Please design the lever that turns a piston rod's vertical motion into a gripper jaw's horizontal motion. The pivot axis is the datum.

- Pivot: a pressed-in bush, 12 mm outside and 12 mm long, on a fixed pin.
- Rod: a slot 6 mm high, level with the pivot at mid-stroke and moving 4 mm up and down. Drive it 17 mm from the pivot. The slot's bottom is 19.2 mm from the pivot.
- Jaw: a notch 8 mm wide, open downward, with its roof 26 mm above the pivot. The jaw must travel 11.3 mm for the rod's 8 mm.
- Room: a cavity 14 mm wide. Its floor is 15.5 mm below the pivot, and the lever must drop 6 mm during assembly.

If one finger touches first, the rod pulls with up to 1,181 N, a torque of 20 N m. Contacts are greased. Annual need: 600.

The travel ratio sets the second arm: 17 × 11.3 / 8 = 24 mm, at right angles to the first.

Round noses slide in the slot and notch with 0.12 mm play, so they are 5.88 and 7.88 mm across. Only their flanks work. Each is cut off just past its centre, by 1.2 and 1.3 mm. A full round upper nose would reach 27.9 mm and hit the notch's roof at 26 mm; the cut one passes 0.43 mm below it.

The arms taper towards the noses, following the bending moment. At the hub's edge the inner arm sees about 1,181 × 8 / 97 = 97 N/mm². The hub is 18 mm across, leaving 3 mm round the bush and room to drop 6 mm.

The lever is milled from 16MnCr5 at one thickness, 13.5 mm, with 2.5 mm fillets for the cutter. It is case-hardened for the sliding noses, and the bore is then ground to size.

CAD program (build123d, mm):

```python
"""Bell crank."""

from build123d import *

EDGE = 0.6  # chamfer at one mouth of the bore, to lead the bush in
LINER_D = 12
LINER_SEAT = LINER_D + 0.016  # F6, so that the pressed bush runs free on an h6 dowel
INNER_ARM = 17
UPPER_ARM = 24
INNER_NOSE, UPPER_NOSE, NOSE_PLAY = 6, 8, 0.12
INNER_TIP, UPPER_TIP = 1.2, 1.3  # only the noses' flanks bear, so each ends this far past its centre
CRANK_T, HUB_D, ARM_ROOT, ARM_NECK, CRANK_FILLET = 13.5, 18, 10, 3.5, 2.5

with BuildPart() as crank:
    with BuildSketch() as outline:
        Circle(HUB_D / 2)
        arms = ((90, UPPER_ARM, UPPER_NOSE, UPPER_TIP), (180, INNER_ARM, INNER_NOSE, INNER_TIP))
        for angle, arm, nose, _ in arms:
            Polygon((0, -ARM_ROOT / 2), (arm, -ARM_NECK / 2), (arm, ARM_NECK / 2), (0, ARM_ROOT / 2), align=None, rotation=angle)
            with PolarLocations(arm, 1, angle):
                Circle((nose - NOSE_PLAY) / 2)
        fillet([v for e in outline.edges().filter_by(GeomType.LINE) for v in e.vertices()], CRANK_FILLET)
        for angle, arm, nose, tip in arms:
            with PolarLocations(arm + tip, 1, angle):
                Rectangle(nose, nose, align=(Align.MIN, Align.CENTER), mode=Mode.SUBTRACT)
    extrude(amount=CRANK_T / 2, both=True)
    with Locations((0, 0, CRANK_T / 2)):
        CounterSinkHole(LINER_SEAT / 2, LINER_D / 2 + EDGE, CRANK_T, 90)

result = crank.part
```
